A steered drive wheel hangs from this part, which spans a vehicle's frame.

Datum: steering axis; z = 0 on the frame's shelves.
- Shelves: M10 threads at (±262, 57) and (±262, -63). Guides of 64 mm diameter stand on them at (±257, -123).
- Side walls below z = 0: 444 mm apart. End wall: y = -160. Skin: x = ±291.
- Lift tubes of 52 mm diameter rise and fall past the part at (±174, 117).
- Slewing ring: 225 mm outside, top at z = 2, eight M8 threads on a 210 mm circle. A 186 mm disc with cables turns inside.
- Steering unit, hung on M8 screws at (165, 60), (195, -60), (195, -138), through spacers of 18 mm diameter that end at z = 2; gear centres within 0.1 mm. A key reaches its pinion's M5 end screw from above, at (171, 0).
- Gear guard: M8 at (-168, ±58), through spacers that end at z = -1.
- Two 12 mm stop pins, radius 121, at ±82.3°.
- Cables wind above z = 30; their bed needs a flat seat without screw heads, and M3 threads at (-190, -140), (125, -140), (125, 80), (-190, 20). Their clamp needs M5 threads at (-138.1, 63.1) and (-109.9, 52.9).
- Wheel load 3.8 kN; braking, up to 1.2 kN in any direction at the floor, 258 mm below z = 0. 100 a year.

Bending decides the thickness. With 3.75 kN in the middle of 524 between the bolts, the weakest section, through the stop-pin holes 16 off the middle, sees 461 Nm. Braking with the wheel turned across adds 1.2 kN × 270 × 246/524 = 152 Nm. There 25 mm plate keeps about 96,700 mm⁴, so the stress is 613,000 × 13.1/96,700 = 83 MPa. S355 has ample reserve, costs less than stainless and is zinc-plated.

The outline is cut from plate. Feet, ring register and spacer seats are then milled in one set-up, because their relative places set the gear mesh. The register is 225.1 wide and 3 deep; the three seats are 18 wide and 3 deep.

The feet are relieved by 1, so the middle drops between the walls while the ears rest on the shelves. The ears end at y = -80, clear of the guides. The 190 bore leaves 2 round the turning disc.

Counterbores 10 deep sink the M8 heads 2 below the top, which leaves it flat for the cables.

The part in CadQuery (millimetres):

```python
"""Steering bridge. Its feet, the ring's register and the spacers' seats are cut in one set-up.
Here z = 0 is the underside of its middle, 1 below the shelves."""

import math
import cadquery as cq

COVER_W = 594
STEER_Y = -427
FRAME_TOP = 258
FLOOR_X = 285
FLOOR_Y = 703
WALL_X = 222
END_Y = 587
BRIDGE_BOLTS = [(262, 370), (262, 490)]
MODULE = 3
GEAR_TEETH = 90
PINION_TEETH = 24
MESH_R = MODULE * (GEAR_TEETH + PINION_TEETH) / 2
RING_BOLT_R = (82.5, 105)
BRIDGE_Z, BRIDGE_T, BRIDGE_BORE, BRIDGE_FOOT_X, REGISTER, RING_D, RING_PLAY = FRAME_TOP - 1, 25, 190, WALL_X - 2, 3, 225, 0.1
STEER_RANGE = 92
STOP_PIN_R = 121
STOP_PIN_D = 12
SPACER_D = 18
STEER_SPACERS = [(165, 60), (195, -60), (195, -138)]
GUARD_SPACERS = [(-168, 58), (-168, -58)]
CLAMP_PITCH = 30
CLAMP_ON_BRIDGE = (-124, 58, 70)
COUNTERBORE, COUNTERBORE_DEPTH = 14, 10  # sinks an ISO 4762 M8 head 2 under the face
GLIDE_SCREWS = [(-190, -140), (125, -140), (125, 80), (-190, 20)]
SIDES = (1, -1)


def polar(r, angle):
    return r * math.cos(math.radians(angle)), r * math.sin(math.radians(angle))


def circle_of(r, count, start=0):
    return [polar(r, start + k * 360 / count) for k in range(count)]


def about(centre, points):
    return [(centre[0] + x, centre[1] + y) for x, y in points]


def clamp_holes(x, y, heading):
    return about((x, y), circle_of(CLAMP_PITCH / 2, 2, heading + 90))


STOP_PIN_ANGLE = 180 - STEER_RANGE - 2 * math.degrees(math.asin(STOP_PIN_D / 2 / STOP_PIN_R))
BRIDGE_PINS = [polar(STOP_PIN_R, s * STOP_PIN_ANGLE) for s in SIDES]
OUTER_RING_BOLTS = circle_of(RING_BOLT_R[1], 8, 22.5)
STEER_MOTOR_AT = polar(MESH_R, 0)

# half of the outline: corners (x, y, radius)
foot_x = BRIDGE_FOOT_X - 8
half = [
    (foot_x, 1 - END_Y - STEER_Y, 6),
    (foot_x, -80, 6),
    (FLOOR_X, -80, 8),
    (FLOOR_X, 77, 8),
    (148, 77, 10),
    (110, 137, 20),
]

bridge = (
    cq.Workplane("XY")
    .polyline([(x, y) for x, y, _ in half] + [(-x, y) for x, y, _ in half[::-1]])
    .close()
    .extrude(BRIDGE_T)
    .faces(">Z")
    .workplane(origin=(0, 0, 0))
    .hole(BRIDGE_BORE)
    .faces(">Z")
    .edges("%CIRCLE")
    .chamfer(0.5)
)
for x, y, radius in half:
    for s in SIDES:
        corner = cq.selectors.NearestToPointSelector((s * x, y, BRIDGE_T / 2))
        bridge = bridge.edges(corner).fillet(radius)

# feet, register and spacers' seats, from below
feet = (
    cq.Workplane("XY")
    .pushPoints([(s * (BRIDGE_FOOT_X + COVER_W) / 2, 0) for s in SIDES])
    .rect(COVER_W - BRIDGE_FOOT_X, 2 * FLOOR_Y)
    .extrude(FRAME_TOP - BRIDGE_Z)
)
register = cq.Workplane("XY").circle((RING_D + RING_PLAY) / 2).extrude(REGISTER)
seats = cq.Workplane("XY").pushPoints(STEER_SPACERS).circle(SPACER_D / 2).extrude(REGISTER)
bridge = bridge.cut(feet).cut(register).cut(seats)

# holes, from above
result = (
    bridge.faces(">Z")
    .workplane(origin=(0, 0, 0))
    .pushPoints(OUTER_RING_BOLTS + STEER_SPACERS + GUARD_SPACERS)
    .cboreHole(9, COUNTERBORE, COUNTERBORE_DEPTH)
    .pushPoints([STEER_MOTOR_AT])
    .hole(9)
    .pushPoints(GLIDE_SCREWS)
    .hole(3, 7)
    .pushPoints(BRIDGE_PINS)
    .hole(STOP_PIN_D - 0.03)
    .pushPoints([(s * x, -y - STEER_Y) for s in SIDES for x, y in BRIDGE_BOLTS])
    .hole(11)
    .pushPoints(clamp_holes(*CLAMP_ON_BRIDGE))
    .hole(5, 13)
)
```
